A hand screw locks the tilt of a swing's sunshade, one on each side. Sizes run along the screw's axis from the face that it presses on.

Inward, the screw passes 8.6 mm holes and enters a fixed M8 nut, which lies 19 to 25.5 mm behind the face. To free the lock, the user backs the screw out by 3 mm, and it must keep its full hold in the nut.

Outward, a 16 mm frame tube crosses 30 mm above the axis, with its outer side 19 mm from the face. Cloth hangs just outside it, cut away to 23 mm above the axis. Fingers have to get round the grip without catching either.

People tighten it by hand to 3 N·m at most, sometimes with wet hands. It stays outdoors. We need 40,000 a year.

Wet hands and 3 N·m call for a large fluted grip, and the nut for a steel thread, so PP is moulded round the head of an M8 × 35 hexagon bolt. The hexagon passes the torque. With 4 mm of plastic under the head, 31 mm of thread stands out. It reaches 5.5 mm past the nut, and still 2.5 after backing out by 3.

A neck about 20 mm thick carries the grip out to 20 mm from the face, beyond the frame tube. The grip is 40 mm across and 16 high, with six flutes 3 mm deep. At its rim, 3 N·m is 3,000 / 20 = 150 N.

Thick plastic would sink as it cools, so the grip is hollow from below with 2.3 mm walls, and the neck is hollow from the outer end down to 3 mm above the bolt's head. The sides have draft for the mould.

The model, in CadQuery:

```python
"""Knob. A fluted grip, hollow from below, on a hollow neck that is moulded over the head of its stud."""

from math import cos, radians, sin, tan
import cadquery as cq

M8_FLATS = 13
M8_HEAD = 5.3
KNOB_D, KNOB_H, KNOB_NECK, KNOB_WALL, KNOB_FLOOR, STUD = 40, 36, 20, 2.3, 4, 35  # the grip stands outside the end frame


def fluted(inset, z):
    """The knob's outline at height z, less `inset`; it narrows upward for draft."""
    inset += (z - KNOB_NECK) * tan(radians(1))
    grip = (
        cq.Sketch()
        .circle(KNOB_D / 2 - inset)
        .parray(KNOB_D / 2 + 4, 0, 360, 6)
        .circle(7 + inset, mode="s")
        .reset()
        .vertices()
        .fillet(4 - inset)
        .reset()
    )
    return grip.moved(cq.Location(cq.Vector(0, 0, z)))


def hexagon(flats, high):
    corner = flats / 2 / cos(radians(30))
    points = [(corner * cos(radians(a)), corner * sin(radians(a))) for a in range(30, 390, 60)]
    return cq.Workplane("XY").polyline(points).close().extrude(high)


def hex_bolt(length):
    shank = cq.Workplane("XY").circle(4).extrude(-length)
    return hexagon(M8_FLATS, M8_HEAD).union(shank)


dish = KNOB_FLOOR + M8_HEAD + 3
hollow = (
    cq.Workplane("XY")
    .placeSketch(fluted(KNOB_WALL, KNOB_NECK), fluted(KNOB_WALL, KNOB_H - KNOB_WALL))
    .loft()
)
knob = (
    cq.Workplane("XY")
    .placeSketch(fluted(0, KNOB_NECK), fluted(0, KNOB_H))
    .loft()
    .faces(">Z")
    .edges()
    .fillet(1.5)
    .cut(hollow)
    .union(cq.Workplane(obj=cq.Solid.makeCone(9.6, 10.2, KNOB_H - 1)))
    .cut(cq.Workplane(obj=cq.Solid.makeCone(7.3, 7.8, KNOB_H - dish, cq.Vector(0, 0, dish))))
    .edges(cq.selectors.BoxSelector((-8, -8, dish - 0.1), (8, 8, dish + 0.1)))
    .fillet(1.2)
    .cut(hex_bolt(STUD).translate((0, 0, KNOB_FLOOR)))
)

result = knob
```
